A flat cable rolls in a trough behind the upper rail of a robot's beam. This bracket ties its moving end to the carriage.

Datum: carriage centre at the rails' seat; x along the beam, y up, z forward.
- Carriage's back at z 16, with M3 threads at (−2, 23) and (−2, 32).
- Upper guide blocks fill y 14 to 46, z 4 to 16, and leave x −9 to 9 free. The rail below reaches y 37.5, z 10.
- Trough wall: z −1 to −3.5, up to y 40.5. Beam roof: y 55.
- The cable clamp seats on a rearward face at z −6.2, with its M3 screw at (22, 50.5).
- From the clamp the cable, 11 wide and 3 thick, turns and lies flat on this part, going forward at x −2.
- Cable pull 5 N, any direction.
- Quantity: 800 a year.

The way out is a crank: rearward between the blocks, over the wall, then sideways behind one block to the clamp. One piece of 1.2 mm steel does it with two bends.

The foot lies against the carriage's back. From it a 12 mm strip runs rearward at y 42, clearing the wall by 1.5 mm and the nearer block by 1 mm. Its flat top carries the cable. The sideways link stays behind z 3.5, half a millimetre from the block, and ends in a 14 mm wide wing, turned up to y 53.5 under the roof.

The link is the weakest place. At 7.3 mm wide it has 7.3 × 1.2²/6 = 1.75 mm³. With 5 N at 18 mm the bending stress is 51 MPa, well within DC01's yield even with some twist added. The arm is laser-cut, tumbled to take the edges off beside the cable, and blackened.

The part in CadQuery (millimetres):

```python
"""Cable arm, drawn from the brief's datum: it reaches from the carriage's back between the upper guide blocks and over the trough's wall, and its wing holds the loop's moving end."""

import cadquery as cq

CLEARANCE = {3: 3.4, 4: 4.5, 5: 5.5, 8: 9}
BLOCK_H = 16
SHEET_T, SHEET_R = 1.2, 1.2
Y_CENTRE_Z = 57
TRUNK_X = -2
LOOP_Z = 99
CLIP_OFFSET = 8.5
ARM_W, ARM_Y, ARM_Z, ARM_WING, ARM_FOOT, ARM_SCREWS = 12, 42, -5, (15, 29), 18, (23, 32)  # in the brief's axes
ARM_CLIP = (sum(ARM_WING) / 2, LOOP_Z - Y_CENTRE_Z)

top, corner, root = ARM_Y + SHEET_T, SHEET_T + SHEET_R, ARM_Z + SHEET_R
left, right = TRUNK_X - ARM_W / 2, TRUNK_X + ARM_W / 2
screw, behind_blocks = ARM_CLIP[1] + CLIP_OFFSET, 3.5

trunk = (
    cq.Workplane("YZ", origin=(left, 0, 0))
    .moveTo(top, root)
    .lineTo(top, BLOCK_H - corner)
    .tangentArcPoint((top - corner, BLOCK_H), relative=False)
    .lineTo(ARM_FOOT, BLOCK_H)
    .lineTo(ARM_FOOT, BLOCK_H - SHEET_T)
    .lineTo(top - corner, BLOCK_H - SHEET_T)
    .tangentArcPoint((ARM_Y, BLOCK_H - corner), relative=False)
    .lineTo(ARM_Y, root)
    .close()
    .extrude(ARM_W)
)

web = (
    cq.Workplane("XY")
    .box(ARM_WING[0] - right, SHEET_T, behind_blocks - root, centered=False)
    .translate((right, ARM_Y, root))
)

wing = (
    cq.Workplane("YZ", origin=(ARM_WING[0], 0, 0))
    .moveTo(ARM_Y, behind_blocks)
    .lineTo(ARM_Y, root)
    .tangentArcPoint((ARM_Y + corner, root - corner), relative=False)
    .lineTo(screw + 3, root - corner)
    .lineTo(screw + 3, ARM_Z)
    .lineTo(ARM_Y + corner, ARM_Z)
    .tangentArcPoint((top, root), relative=False)
    .lineTo(top, behind_blocks)
    .close()
    .extrude(ARM_WING[1] - ARM_WING[0])
)

result = (
    trunk.union(web)
    .union(wing)
    .copyWorkplane(cq.Workplane("XY", origin=(0, 0, BLOCK_H)))
    .pushPoints([(TRUNK_X, y) for y in ARM_SCREWS])
    .hole(CLEARANCE[3], SHEET_T)
    .copyWorkplane(cq.Workplane("XY", origin=(0, 0, ARM_Z)))
    .pushPoints([(ARM_CLIP[0], screw)])
    .hole(CLEARANCE[3], SHEET_T)
)
```
